Inside each slot of a servo motor's stator, the winding must be insulated from the steel core. The slot is 108 mm long. Its mouth is 2.4 mm wide at a radius of 23.8 mm; behind that it widens from 5.9 mm to 14.6 mm at its bottom, 40.3 mm from the axis, with 0.6 mm corners. A winding needle 1.5 mm thick passes through the mouth. After winding, a plastic wedge 4.6 mm wide shuts the slot just behind its mouth, and the stator is potted in resin. On each tooth's end, an insulator's saddle, 5 mm high with rounded edges, backs the flanks of anything that stands out of the core by up to 3.5 mm; beyond that the wire turns over the saddle. The winding is fed from 480 V drives and may reach 130 °C, where its thermistors respond. With twelve slots in a motor, 60,000 pieces are needed a year.

The section never changes along the slot, so a thin extruded profile, cut to length, does the job. PPSU keeps its stiffness well above 130 °C and does not need folding.

The wall is 0.5 mm. It follows both flanks and the bottom, and its corners match the slot's 0.6 mm radius, so little copper space is lost. Two lips, 1.4 mm long, turn in behind the tooth tips and end about at the edges of the mouth, which leaves the needle its way.

At 115 mm long, the liner stands 3.5 mm out at each end. That lengthens the path along the surface from the wire to the core, where a flush liner would end right at the core's edge.

The model, in build123d:

```python
"""Slot liner."""

import math
from build123d import *

PACKS = 3
PACK = 36
CORE = PACKS * PACK
TEETH, TOOTH_W, SLOT_MOUTH, SLOT_FROM, SLOT_TO, SLOT_R, SHOE_ANGLE = 12, 6.8, 2.4, 23.8, 40.3, 0.6, 80
TOOTH_PITCH = 360 / TEETH
LINER_T, LINER_LIP, LINER_OUT = 0.5, 1.4, 3.5  # the liner stands out of the core and overlaps the insulator
LINER_LENGTH, LINER_R = CORE + 2 * LINER_OUT, SLOT_R - LINER_T


def polar(r, angle):
    return r * math.cos(math.radians(angle)), r * math.sin(math.radians(angle))


def slot_side(inset=0):
    """One side of a slot whose middle is the x axis: the points at its mouth, at the shoe's root and at its bottom."""
    half, shoe = math.radians(TOOTH_PITCH / 2), math.radians(SHOE_ANGLE)
    flank = lambda x: x * math.tan(half) - (TOOTH_W / 2 + inset) / math.cos(half)
    mouth = SLOT_FROM + inset / math.sin(shoe)
    root = (mouth * math.tan(shoe) - SLOT_MOUTH / 2 + flank(0)) / (math.tan(shoe) - math.tan(half))
    return [(mouth, SLOT_MOUTH / 2), (root, flank(root)), (SLOT_TO - inset, flank(SLOT_TO - inset))]


def liner_path():
    """The corners of the liner's inner face, from one lip round the slot to the other."""
    mouth, root, bottom = slot_side(LINER_T)
    lip = polar(LINER_LIP, SHOE_ANGLE)
    side = [(root[0] - lip[0], root[1] - lip[1]), root, bottom]
    return [*[(x, -y) for x, y in side], *side[::-1]]


with BuildPart() as liner:
    with BuildSketch():
        with BuildLine():
            FilletPolyline(*liner_path(), radius=LINER_R)
            offset(amount=LINER_T, side=Side.RIGHT)
        make_face()
    extrude(amount=LINER_LENGTH)

result = liner.part
```
